- Two of these tie a robot's deck rails into a frame, and hold the ends of an apron that hangs from the deck.
- Datum: the robot's centre line, x across it.
- Rails: steel tubes 20 mm high with 3 mm walls, inner faces at x = ±120. The top and bottom faces should be flush with them, as the deck lies on top.
- Apron: 1.5 mm aluminium sheet against the upright face that looks to the robot's middle. Its 4.5 mm screw holes are at x = ±25 and ±100, at half the rail's height. It must come off for repair.
- Load: the apron's weight, under 1 kg, and 220 N of racking between the rails when the loaded robot starts or brakes.
- Dry rooms; 600 pieces a year.

The loads are small, so fit and joining decide. I take steel tube of 40 × 20 × 3 mm: its height matches the rails, so all faces are flush, and its 40 mm width gives long welds that keep the rails square under racking.

A plain square cut at 240 mm fits it between the rails. There is nothing to bend or cope.

The apron needs threads that survive removal. A 3 mm wall holds 3 / 0.7 = 4.3 turns of M4, enough for a light sheet, so four threads go straight into the upright face at ±25 and ±100 mm. No nuts are needed inside a tube that can't be reached.

A 4.5 mm vent hole lies in the middle of the underside. S235 welds to the rails without trouble, and the tube is powder coated with the finished carrier.

The part in FreeCAD (millimetres):

```python
"""Carrier cross tube, drawn about its own middle and lying along y: the brief's x runs along y here, and the threaded face looks to +x."""

import FreeCAD as App
import Part
from FreeCAD import Vector

RAIL_W = 40
RAIL_H = 20
RAIL_T = 3
RAIL_R = 4
SHROUD_FIX_X = (25, 100)
POST_X = 140


def pair(x, y=0):
    return [(-x, y), (x, y)]


def holes(piece, spots, d, direction, deep):
    """Holes in the piece: from each spot, so deep along the direction."""
    return piece.cut([Part.makeCylinder(d / 2, deep, p, direction) for p in spots])


def rounded_bar(width, height, length, radius):
    bar = Part.makeBox(width, length, height, Vector(-width / 2, -length / 2, -height / 2))
    return bar.makeFillet(radius, [e for e in bar.Edges if abs(e.BoundBox.YLength - length) < 0.01])


def box_tube(length):
    outer = rounded_bar(RAIL_W, RAIL_H, length, RAIL_R)
    inner = rounded_bar(RAIL_W - 2 * RAIL_T, RAIL_H - 2 * RAIL_T, length, RAIL_R - RAIL_T)
    return outer.cut(inner)


cross = box_tube(2 * POST_X - RAIL_W)
# each hole starts in the hollow and leaves through one wall
cross = holes(cross, [Vector(0, 0, 0)], 4.5, Vector(0, 0, -1), RAIL_H)  # vent for welding
cross = holes(cross, [Vector(0, y, z) for x in SHROUD_FIX_X for y, z in pair(x)], 4, Vector(1, 0, 0), RAIL_W)

result = cross
Part.show(result)
```
